- Closes the inner end of a stator slot after winding, so that no wire (0.8 mm) can reach the rotor through the 3 mm opening.
- Slot: inner end a 3.3 radius centred 74.5 mm from the motor's axis; flanks open outward by 5° each. Pack length 240.
- A film liner, 0.3 thick with 0.03 play, lines the slot. Its lips stop at the opening.
- It goes in from the end of the pack, along the slot, and is then varnished.
- It insulates up to 400 V, also where the wires leave the pack.
- The winding may reach 130 °C or more.
- 36,000 needed yearly.

A solid stick would take room from the copper, so the wedge is a folded channel of 0.3 mm film. It is cut on a steel-rule die and folded hot over a form, which is cheap at 36,000 a year.

Its curve follows the slot's inner end, 0.36 inside the wall: the liner's 0.3 and 0.03 play on each face. That lets it slide along the liner. The legs reach out to 75.4 mm from the motor's axis and lap the liner by about 4 mm on each flank, so a wire finds no straight way to the opening. At 248 long it stands 4 mm out of each end of the pack.

PET folds and insulates well but is at its limit near 130 °C, and this winding may run hotter: its wire is class F, for 155 °C. A wedge of plain PET would fall short by up to 25 °C. The film is therefore a laminate of class F, 0.3 mm thick: PET between two layers of aramid paper, which still folds hot and keeps its crease. The liner touches the same wire, so its designer is asked for class F too, at the same 0.3 mm.

The part in CadQuery (millimetres):

```python
"""Slot wedge, of aramid-PET-aramid laminate, class F (155 °C)."""

from math import asin, cos, sin
import cadquery as cq

STACK_L = 240
STATOR_BORE = 140
STATOR_SLOT = (74.5, 3.3, 87.5, 4.4)
FILM_T, FILM_PLAY, FILM_OVERHANG = 0.3, 0.03, 4
WEDGE_EDGE = 75.4
WEDGE_INSET = 2 * FILM_PLAY + FILM_T


def slot_shape(slot, inset=0):
    """A drop-shaped slot along +x."""
    near, near_r, far, far_r = slot
    lean = asin((far_r - near_r) / (far - near))
    a, b = near_r - inset, far_r - inset
    p, q = (near - a * sin(lean), a * cos(lean)), (far - b * sin(lean), b * cos(lean))
    return (
        cq.Workplane("XY")
        .moveTo(*p)
        .lineTo(*q)
        .threePointArc((far + b, 0), (q[0], -q[1]))
        .lineTo(p[0], -p[1])
        .threePointArc((near - a, 0), p)
        .close()
    )


def slot_film(inset, length):
    """A layer of film that lies that far inside the wall of a stator slot."""
    outer = slot_shape(STATOR_SLOT, inset).extrude(length)
    inner = slot_shape(STATOR_SLOT, inset + FILM_T).extrude(length)
    return outer.cut(inner)


wedge_l = STACK_L + 2 * FILM_OVERHANG
wedge = slot_film(WEDGE_INSET, wedge_l).intersect(
    cq.Workplane("XY").rect(2 * WEDGE_EDGE, STATOR_BORE).extrude(wedge_l)
)

result = wedge
```
